- Job: seals the connector plate to the rear of an industrial robot's cast base, against dust and water jets (IP65).
- Datum: the centre of the joint, x across and y up.
- Base: a milled face round an opening 97 wide and 90 high, with corners of radius 5.
- Plate: flat steel, 4.76 thick, 122 wide and 118 high, with corners of radius 5. Nothing may stand out past it.
- Six M5 screws pull the plate down, at x = -54, 0 and 54, y = -52 and 52.
- Cables and their sockets fill the opening, so it must stay clear.
- The plate comes off for service. Oil mist is likely.
- 600 a year.

The joint is flat and wide, and has to survive oil and repeated opening. A flat nitrile gasket does that without a groove in the casting. It is cut from sheet on a steel-rule die, which is cheap enough for 600 a year and cuts outline, opening and holes in one stroke.

The sheet is 1 mm thick. The screws squeeze it to about 0.8, enough to fill the marks of milling and small waves in the plate.

The outline follows the plate and the opening follows the base, so the whole land seals: 12.5 mm wide at the sides, 14 at top and bottom. The six holes are 5.5 across. Above and below each hole 4.25 mm of rubber remains, both toward the opening and toward the edge. The screws pass through the gasket, so they also hold it in place while the plate is fitted.

CAD program (CadQuery, mm):

```python
"""Connector gasket."""

import cadquery as cq

GASKET = 1
CLEAR = {3: 3.4, 4: 4.5, 5: 5.5, 6: 6.6, 8: 9, 10: 11, 12: 13.5, 16: 18}


def centred(width, height, r):
    return cq.Sketch().rect(width, height).vertices().fillet(r)


BOX_WINDOW = (97, 90, 5)
PLATE_HALF = 60
PLATE_POINTS = [(y, z) for y in (-54, 0, 54) for z in (-52, 52)]


window = cq.Workplane("XY").placeSketch(centred(*BOX_WINDOW)).extrude(GASKET)
holes = cq.Workplane("XY").pushPoints(PLATE_POINTS).circle(CLEAR[5] / 2).extrude(GASKET)

result = (
    cq.Workplane("XY")
    .placeSketch(centred(2 * PLATE_HALF + 2, 2 * PLATE_HALF - 2, 5))
    .extrude(GASKET)
    .cut(window)
    .cut(holes)
)
```
